This piece joins a drone's folding arm to its hub; 12,000 are needed a year. Measured along the arm from the hub's centre, it lies between two 2 mm plates whose inner faces are 40 mm apart. Both have 4.5 mm holes at 105, 127 and 149, 18 mm to each side, and the lower one a 5.2 mm slot on the arm's line from 112 to its edge. It leaves the hub through an opening 64 mm wide and 44 mm high, where a rubber seal needs 2 mm all round. A hinge with a 33.2 mm bore clamps it from 316 to 366, with an M4 key screw from each side at 324. The rotor lifts with 132 N at 810. An 8 mm hose and three leads run inside, with up to 37 mm of slack stored there. It works outdoors among crop chemicals.

One piece must be a wide box at the plates and a tube at the hinge, so I die-cast it in A380; 12,000 a year carries the tool. The box is 60 x 40 mm, which fills the gap between the plates and leaves the seal its 2 mm. From 172 to 238 it blends into a 33 mm round.

Two slides form the inside. The box's walls grow from 1.7 mm at the mouth to 2.7, and the round bore opens from 26.2 to 29.6 mm toward the hinge, so both cores draw. The wide hollow also holds the waves of hose and leads.

At the hinge's mouth the bending is 132 x 0.494 = 65 N m. Over 1,630 mm3 that is 40 MPa, a quarter of the yield.

Four inner ribs give the M4 threads about 6 mm of metal. A 5 mm key under the box enters the slot and aims the arm more closely than the screw holes would. Powder coat protects it, but at 0.06 to 0.1 mm a side it would take 0.12 to 0.2 mm of the 0.2 mm of play that the key has in its slot and the round in the hinge, and it would clog the threads. So both ends are masked, the box up to 158 and the round from 316, and keep only the thin conversion coat that lies under the powder.

The part in build123d (millimetres):

```python
"""Arm root."""

import functools
import math
from build123d import *

HINGE_R = 408
CORE = {3: 2.5, 4: 3.3}
ROOT_W, ROOT_H, ROOT_CORNER, ROOT_BULGE, ROOT_D = 60, 40, 7, 0.5, 33
ROOT_START, FLARE_START, FLARE_END, ROOT_END = 95, 172, 238, 366
FLARE_BLEND = (0, 0.2, 0.5, 0.75, 0.91, 0.98, 1)
ROOT_WALLS, ROOT_BORES = (1.7, 2.7), (26.2, 29.6)
ROOT_RIB_Y, ROOT_RIB_W, ROOT_RIB_DEEP = 18, 6.5, 5.5
ROOT_SCREWS = [(x, s * ROOT_RIB_Y) for x in (105, 127, 149) for s in (1, -1)]
ROOT_KEY_X = (112, 156)
ROOT_KEY_W = 5
ROOT_KEY_H = 1.8
PLATE_IN = ROOT_H / 2
INNER_L = 92
OUTER_L = 62
RING_W = 16
KEY_HOLE = 4.1


def sin(angle):
    return math.sin(math.radians(angle))


def cos(angle):
    return math.cos(math.radians(angle))


def tan(angle):
    return math.tan(math.radians(angle))


def polar(radius, angle):
    return radius * cos(angle), radius * sin(angle)


def outline(points, plane=Plane.XZ):
    """A closed sketch through the points; the ribs' sections are (y, z) on YZ."""
    with BuildSketch(plane) as sketch:
        with BuildLine():
            Polyline(*points, close=True)
        make_face()
    return sketch.sketch


def pin(start, end, d, d_end=None):
    """A round or tapered bar between two points."""
    way = Vector(end) - Vector(start)
    plane = Plane(start, z_dir=way)
    return Solid.make_cylinder(d / 2, way.length, plane) if d_end is None else Solid.make_cone(d / 2, d_end / 2, way.length, plane)


def hole(at, along, d, depth):
    return {"at": tuple(at), "along": tuple(along), "d": d, "depth": depth}


def tapped(at, along, size, depth, thread):
    return {**hole(at, along, CORE[size], depth), "tap": size, "tap_depth": thread}


def drilled(holes):
    """What drill and tap take away for a table of holes."""
    cuts = []
    for h in holes:
        r, deep = h["d"] / 2, h["depth"]
        mouth = [(h["tap"] / 2, -0.5), (h["tap"] / 2, h["tap_depth"]), (r, h["tap_depth"])] if "tap" in h else [(r, -0.5)]
        section = Face(Wire.make_polygon([(x, 0, z) for x, z in [(0, -0.5), *mouth, (r, deep), (0, deep + r / tan(59))]]))
        cuts.append(Plane(h["at"], z_dir=h["along"]).location * Solid.revolve(section, 360, Axis.Z))
    return cuts


def root_section(x, blend=0, inset=0, round_d=ROOT_D):
    """The root's outline at x, from its rounded rectangle (blend 0) to its circle (blend 1)."""
    w, h, r = ROOT_W / 2 - inset, ROOT_H / 2 - inset, ROOT_CORNER - inset
    flat = w - ROOT_BULGE - r
    quarter = [(w, 0), (flat + r, h - r), (flat + r * cos(45), h - r + r * sin(45)), (flat, h), (0, h)]
    quarter = [Vector(p) * (1 - blend) + Vector(polar(round_d / 2, a)) * blend for p, a in zip(quarter, (0, 24, 44, 64, 90))]
    half = quarter + [Vector(-p.X, p.Y) for p in quarter[-2::-1]]
    ring = half + [Vector(p.X, -p.Y) for p in half[-2:0:-1]]
    with BuildSketch(Plane.YZ.offset(x)) as sketch:
        with BuildLine():
            for k in range(0, 16, 2):
                a, b, c = ring[k - 1], ring[k], ring[k + 1]
                Line(a, c) if blend == 0 and k % 8 == 4 else ThreePointArc(a, b, c)
        make_face()
    return sketch.sketch


def flare(inset=0, round_d=ROOT_D):
    step = (FLARE_END - FLARE_START) / (len(FLARE_BLEND) - 1)
    return [root_section(FLARE_START + k * step, blend, inset, round_d) for k, blend in enumerate(FLARE_BLEND)]


@functools.cache
def root_room():
    """The hollow of the root's wide end, with four ribs for the plate screws."""
    with BuildPart() as room:
        loft([root_section(ROOT_START, 0, ROOT_WALLS[0]), root_section(FLARE_START, 0, ROOT_WALLS[1])], ruled=True)
        loft(flare(ROOT_WALLS[1], ROOT_BORES[0]))
        for y, up in [(j * ROOT_RIB_Y, k) for j in (1, -1) for k in (1, -1)]:
            ends = []
            for x, grow in ((ROOT_START - 1, 0), (FLARE_END, (FLARE_END - ROOT_START) * tan(0.6))):
                w, z = ROOT_RIB_W / 2 + grow, ROOT_H / 2 - ROOT_RIB_DEEP - grow
                ends.append(outline([(y - w, up * z), (y + w, up * z), (y + w, up * ROOT_H), (y - w, up * ROOT_H)], Plane.YZ.offset(x)))
            loft(ends, ruled=True, mode=Mode.SUBTRACT)
    return room.part


@functools.cache
def root_skin():
    with BuildPart() as skin:
        extrude(root_section(ROOT_START), FLARE_START - ROOT_START, dir=(1, 0, 0))
        loft(flare())
        extrude(root_section(FLARE_END, 1), ROOT_END - FLARE_END, dir=(1, 0, 0))
    return skin.part


@functools.cache
def root_casting():
    with BuildPart() as root:
        add(root_skin())
        add(root_room(), mode=Mode.SUBTRACT)
        add(pin((FLARE_END, 0, 0), (ROOT_END, 0, 0), *ROOT_BORES), mode=Mode.SUBTRACT)
        with BuildSketch(Plane.XY.offset(-PLATE_IN)):
            with Locations((sum(ROOT_KEY_X) / 2, 0)):
                SlotOverall(ROOT_KEY_X[1] - ROOT_KEY_X[0], ROOT_KEY_W)
        extrude(amount=-ROOT_KEY_H)
    return root.part


KEY_XS = (RING_W / 2 - INNER_L, OUTER_L - RING_W / 2)
ROOT_HOLES = [*[tapped((x, y, s * PLATE_IN), (0, 0, -s), 4, 10, 8) for s in (1, -1) for x, y in ROOT_SCREWS],
              *[hole((HINGE_R + KEY_XS[0], s * ROOT_D / 2, 0), (0, -s, 0), KEY_HOLE, 4) for s in (1, -1)]]

with BuildPart() as root:
    add(root_casting())
    add(drilled(ROOT_HOLES), mode=Mode.SUBTRACT)

result = root.part
```
